In a classroom robot car each gearbox lies against the underside of a 1.6 mm circuit board. This part ties the gearbox's inner face to the board and receives two M2.5 screws that come through the gearbox from outside. From the board's top face, the screws lie 4.15 and 21.65 mm down. Round each screw hole the gearbox has a seat 3.7 mm across and 1 mm deep. The part passes through a board slot 10.8 mm long that reaches 1.25 mm behind the gearbox's face and 0.6 mm past it, which leaves room for a bend; a 4.5 mm wide bay in its middle reaches 1.3 mm past that face. The two gearboxes are only 14.8 mm apart, so a pupil can hardly get a tool between them. Someone pressing 50 N over a wheel pulls this part down against the board with about 60 N. We need 100,000 a year.

A pupil could hardly hold a nut inside, so the thread belongs to the bracket. It is 1 mm DC01 steel from a progressive die, nickel plated. Plain sheet would hold only two turns of M2.5. Collars drawn 0.5 mm out of it give 1.5 mm of thread, three turns. They are 3.5 mm across and enter the gearbox's seats, so they also locate it while the screws are started.

The steel at hand allows no fourth turn. Round a 2.3 mm bore for a rolled thread, a collar 0.8 mm high would take 0.785 x (3.5² - 2.3²) x 0.8 = 4.4 mm³, but a hole first pierced 1.3 mm wide yields only 0.785 x (2.3² - 1.3²) x 1 = 2.8 mm³. At 0.5 mm each collar takes 2.7 mm³.

The upright is 10.6 mm wide, 0.1 mm clear each side in the slot. The tab on top is 13.6 mm wide, so it can't fall through, and reaches 6.5 mm from the upright. The die bends it 2° past square, so that it clamps the board on the gearbox as the screws draw the upright flat. The program shows it fitted, at 90°.

At the tab's end, 60 N bends a 10.6 x 1 mm section with 60 x 6.5 = 390 N mm, about 220 MPa. Soft steel may yield there, so it needs a test, with the bracket screwed in place, because drawing out the 2° strains the same bend. Reliefs beside the bend keep it from tearing. Two holes in the tab and one in the upright stay empty.

CAD program (CadQuery, mm):

```python
"""Tapped bracket: two drawn collars, tapped M2.5, take the screws."""

import cadquery as cq

WHEEL_D = 40
AXLE_Z = WHEEL_D / 2
BOX_H = 22.6
MOUNT_PITCH = 17.5
MOUNT_SCREW_D = 2.5
BRACKET_T, BRACKET_BEND, BEND_RELIEF = 1, 0.5, 0.6
TAB_W, TAB_REACH, TAB_R = 13.6, 6.5, 1
TAB_EAR, EAR_CORNER = 0.6, 0.4
TAB_HOLE, TAB_PITCH, TAB_HOLE_Y = 3, 7, 3.1
UPRIGHT_W, UPRIGHT_L, UPRIGHT_HOLE, SPARE_HOLE_Z = 10.6, 24.6, 3, -15
COLLAR_D = MOUNT_SCREW_D + BRACKET_T
COLLAR_L = 0.5  # as high as the steel round a 1.3 mm pierced hole allows
BOARD_T = 1.6
BOARD_Z = AXLE_Z + BOX_H / 2
BOARD_TOP = BOARD_Z + BOARD_T
LOW_HOLE_Z = AXLE_Z - MOUNT_PITCH / 2 - BOARD_TOP


def bracket_angle():
    """The bracket without its collars, as it sits when screwed flat: upright, tab, and the holes that stay empty."""
    t, r = BRACKET_T, BRACKET_BEND
    bracket = (
        cq.Workplane("YZ")
        .polyline([(0, -UPRIGHT_L), (0, 0), (TAB_REACH, 0), (TAB_REACH, t), (-t, t), (-t, -UPRIGHT_L)])
        .close()
        .extrude(UPRIGHT_W / 2, both=True)
    )
    bracket = bracket.edges(cq.selectors.NearestToPointSelector((0, 0, 0))).fillet(r)
    bracket = bracket.edges(cq.selectors.NearestToPointSelector((0, -t, t))).fillet(r + t)
    bracket = bracket.faces("<Z").edges("|Y").fillet(t / 2)

    reliefs = (  # reliefs beside the bend
        cq.Workplane("XY")
        .center(0, r - TAB_REACH / 2)
        .rect(UPRIGHT_W + 2 * BEND_RELIEF, TAB_REACH)
        .extrude(t)
    )
    tab = (
        cq.Workplane("XY")
        .center(0, (TAB_REACH - TAB_EAR) / 2)
        .rect(TAB_W, TAB_REACH + TAB_EAR)
        .extrude(t)
        .edges("|Z and >Y")
        .fillet(TAB_R)
        .cut(reliefs)
        .edges("|Z and <Y")
        .fillet(EAR_CORNER)
    )

    spare_hole = cq.Workplane("XZ").center(0, SPARE_HOLE_Z).circle(UPRIGHT_HOLE / 2).extrude(t)
    return (
        bracket.union(tab)
        .faces(">Z")
        .workplane(origin=(0, TAB_HOLE_Y, t))
        .rarray(TAB_PITCH, 1, 2, 1)
        .hole(TAB_HOLE, t)
        .cut(spare_hole)
    )


mounts = cq.Workplane("XZ").pushPoints([(0, LOW_HOLE_Z), (0, LOW_HOLE_Z + MOUNT_PITCH)])
collars = mounts.circle(COLLAR_D / 2).extrude(-COLLAR_L, combine=False)
screw_holes = (
    cq.Workplane("XZ")
    .pushPoints([(0, LOW_HOLE_Z), (0, LOW_HOLE_Z + MOUNT_PITCH)])
    .circle(MOUNT_SCREW_D / 2)
    .extrude(2 * BRACKET_T, both=True)
)

result = bracket_angle().union(collars).cut(screw_holes)
```
